We need the housing for a small frameless motor that drives an underwater reducer. It is full of oil kept at sea pressure. Take the reducer's face as z = 0, with the motor above.

Reducer: 110 mm face, 50 mm pilot bore 4 mm deep, four M6 threads on a 96 mm circle, and an O-ring in its face between 57 and 63 mm diameter. Shaft seal: 24 mm outside, z = −1 to 6. Lower ball bearing: 26 mm outside, z = 9 to 17, free to slide. Stator: 60 mm outside, z = 25 to 61; its 54 mm winding reaches 6 mm lower. Cap: a 59.94 mm plug with an O-ring goes 14 mm in and its shoulder rests at z = 83, held by three M4 screws at 35 mm radius.

Peak torque is 0.7 N m. Sea water outside, with zinc on the connected frame. Five a year.

What matters here is that stator and bearing share one axis. I turn the can from 304 and cut barrel, stator bore and lower bearing seat in one chucking. It is then held by the barrel for the pilot and the shaft seal's seat.

The oil balances the sea, so depth does not set the wall. The cap's screws do: an 80 mm barrel leaves a 10 mm rim round the 60 mm bore, with 3 mm of steel on each side of an M4 thread. The stator rests on a 2 mm ledge, where the bore narrows to 56 mm and still clears the winding by 1 mm all round.

The foot is a flange of 110 × 8 mm, whose flat face closes the reducer's O-ring. On the 96 mm circle the M6 heads clear the barrel by 3 mm. A 3 mm pilot centres the can without reaching the bore's floor.

The part in CadQuery (millimetres):

```python
"""Motor can."""

import math
import cadquery as cq

PITCH = {4: 0.7, 5: 0.8, 6: 1, 8: 1.25, 10: 1.5, 12: 1.75}
CLEAR = {4: 4.5, 5: 5.5, 6: 6.6, 8: 9, 10: 11}
CAN_D, CAN_L, CAN_FLANGE_D, CAN_PCD, PILOT_D = 80, 83, 110, 96, 50
STATOR_D = 60
STATOR_Z = 25
BEARINGS_Z = (9, 69)
LIP_SEAL_D, LIP_SEAL_W, LIP_SEAL_Z = 24, 7, -1
MOTOR_SCREW_R = 35


def polar(r, angle):
    return r * math.cos(math.radians(angle)), r * math.sin(math.radians(angle))


def section(outside, inside):
    """Half the section of a turned piece; both lines are (radius, z) with z rising."""
    return cq.Workplane("XZ").polyline(outside + inside[::-1]).close()


def tapped(d, thread):
    """The cutter for a tapped hole that goes down from the origin."""
    pitch = PITCH[d]
    r = round(d - pitch + 0.01, 1) / 2
    depth = thread + 3 * pitch
    return (
        cq.Workplane("XZ")
        .polyline([(0, 0), (d / 2, 0), (d / 2, -thread), (r, -thread), (r, -depth), (0, -depth - 0.6 * r)])
        .close()
        .revolve(360, (0, 0, 0), (0, 1, 0))
    )


BEARING_D = 26
BEARING_W = 8
CAN_FLANGE = 8
CAN_SCREWS = [polar(CAN_PCD / 2, a) for a in (45, 135, 225, 315)]
MOTOR_CAP_SCREWS = [polar(MOTOR_SCREW_R, a) for a in (60, 180, 300)]
CAN_FOOT = [(PILOT_D / 2 - 0.5, -3), (PILOT_D / 2 - 0.02, -2.5), (PILOT_D / 2 - 0.02, 0), (CAN_FLANGE_D / 2 - 0.5, 0), (CAN_FLANGE_D / 2, 0.5)]
CAN_BARREL = [(CAN_FLANGE_D / 2, CAN_FLANGE - 0.5), (CAN_FLANGE_D / 2 - 0.5, CAN_FLANGE), (CAN_D / 2, CAN_FLANGE), (CAN_D / 2, CAN_L - 0.5), (CAN_D / 2 - 0.5, CAN_L)]
CAN_SEAL_SEAT = [(LIP_SEAL_D / 2 + 0.5, -3), (LIP_SEAL_D / 2, -2), (LIP_SEAL_D / 2, LIP_SEAL_Z + LIP_SEAL_W), (10.5, LIP_SEAL_Z + LIP_SEAL_W)]
CAN_FLOOR = BEARINGS_Z[0] + BEARING_W
CAN_BEARING_SEAT = [(10.5, BEARINGS_Z[0]), (BEARING_D / 2, BEARINGS_Z[0]), (BEARING_D / 2, CAN_FLOOR - 0.5), (BEARING_D / 2 + 0.5, CAN_FLOOR)]
CAN_BORE = [(STATOR_D / 2 - 2, CAN_FLOOR), (STATOR_D / 2 - 2, STATOR_Z), (STATOR_D / 2, STATOR_Z), (STATOR_D / 2, CAN_L - 2), (STATOR_D / 2 + 0.6, CAN_L)]

part = section(CAN_FOOT + CAN_BARREL, CAN_SEAL_SEAT + CAN_BEARING_SEAT + CAN_BORE).revolve(360, (0, 0, 0), (0, 1, 0))
part = part.cut(cq.Workplane("XY").pushPoints(CAN_SCREWS).circle(CLEAR[6] / 2).extrude(CAN_FLANGE + 1))
for x, y in MOTOR_CAP_SCREWS:
    part = part.cut(tapped(4, 10).translate((x, y, CAN_L)))

result = part
```
